A toy's voice comes from a small loudspeaker that stands on the main board. Without a closed volume behind its cone, the sound from the back would cancel much of that from the front. Please design what holds it and closes it; one per toy, 10,000 a year.

Heights are from the board's top.
- Speaker: 15 mm across, 3.5 mm high, 8 ohm, 0.5 W. Its rim is 1 mm thick, and its back is 8 mm across at the magnet. It faces up, and two thin leads leave at the back.
- Board: 1 mm thick. It offers three 1.5 mm holes on a radius of 6.4 mm. Its own parts, up to 1.5 mm tall, continue underneath.
- Room: 10 mm in radius and 15 mm high, with connector pins and motors beyond.

The speaker weighs 1.2 g, and the toy may fall 0.75 m. Glue may be used.

The speaker needs air behind it, and the board's area is taken, so the holder grows upward: a closed cup of white ABS on three legs. The 3 mm legs leave the parts on the board free. Pegs of 1.4 mm at their ends drop into the board's holes and are glued.

The chamber is 13.6 mm wide and 6.7 mm deep, which is just under 1 cm³ before the speaker's back takes its share. Walls and floor are 1 mm thick.

At the top the cup widens into a ring of about 17 mm. The speaker's rim rests on its ledge, inside a 15.2 mm bore that centres it, and a bead of glue fixes and seals it. The leads leave through a slot 1.2 mm wide in the ring, which the same bead closes. The ring ends 11.9 mm above the board.

The mould parts under the ring, with draft running both ways from there.

CAD program (build123d, mm):

```python
"""Speaker holder."""

from build123d import *

DRAFT = 1
RIB_DRAFT = 0.75
PLAY = 0.2  # room for the speaker's rim in its bore, across and along
MAIN_T = 1
SPEAKER_D = 15
SPEAKER_RIM = 1
HOLDER_WALL, HOLDER_BORE, HOLDER_DEEP, HOLDER_RING, HOLDER_SLOT = 1, 13.6, 6.7, 1.6, 1.2  # a shut chamber behind the cone
HOLDER_LEG_R, HOLDER_LEG_D, HOLDER_LEG_H, HOLDER_PEG = 6.4, 2.2, 3, 1.4
HOLDER_SEAT = HOLDER_LEG_H + HOLDER_WALL + HOLDER_DEEP
UP = (Align.CENTER, Align.CENTER, Align.MIN)
DOWN = (Align.CENTER, Align.CENTER, Align.MAX)


def level(z):
    return Plane.XY.offset(z)


ring = HOLDER_SEAT - HOLDER_RING
with BuildPart() as holder:
    with BuildSketch(level(ring)):
        Circle((SPEAKER_D + PLAY) / 2 + HOLDER_WALL)
    extrude(amount=HOLDER_RING + SPEAKER_RIM + PLAY, taper=DRAFT)
    with BuildSketch(level(ring)):
        Circle(HOLDER_BORE / 2 + HOLDER_WALL)
    extrude(amount=HOLDER_LEG_H - ring, taper=DRAFT)
    with Locations((0, 0, HOLDER_SEAT)):
        Cylinder((SPEAKER_D + PLAY) / 2, SPEAKER_RIM + PLAY, align=UP, mode=Mode.SUBTRACT)
    chamfer(holder.edges().group_by(Axis.Z)[-1].sort_by(SortBy.RADIUS)[0], 0.2)
    with BuildSketch(level(HOLDER_SEAT)):
        Circle(HOLDER_BORE / 2)
    extrude(amount=-HOLDER_DEEP, taper=DRAFT, mode=Mode.SUBTRACT)
    with Locations((-SPEAKER_D / 2, 0, HOLDER_SEAT - HOLDER_SLOT)):  # the leads' slot; the speaker's bead of glue seals it
        Box(4 * HOLDER_WALL, HOLDER_SLOT, HOLDER_DEEP, align=UP, mode=Mode.SUBTRACT)
    with BuildSketch(level(HOLDER_LEG_H)):
        with PolarLocations(HOLDER_LEG_R, 3):
            Circle(HOLDER_LEG_D / 2)
    extrude(amount=-HOLDER_LEG_H, taper=RIB_DRAFT)
    with PolarLocations(HOLDER_LEG_R, 3):
        Cylinder(HOLDER_PEG / 2, MAIN_T, align=DOWN)
    chamfer(holder.edges().group_by(Axis.Z)[0], 0.2)

result = holder.part
```
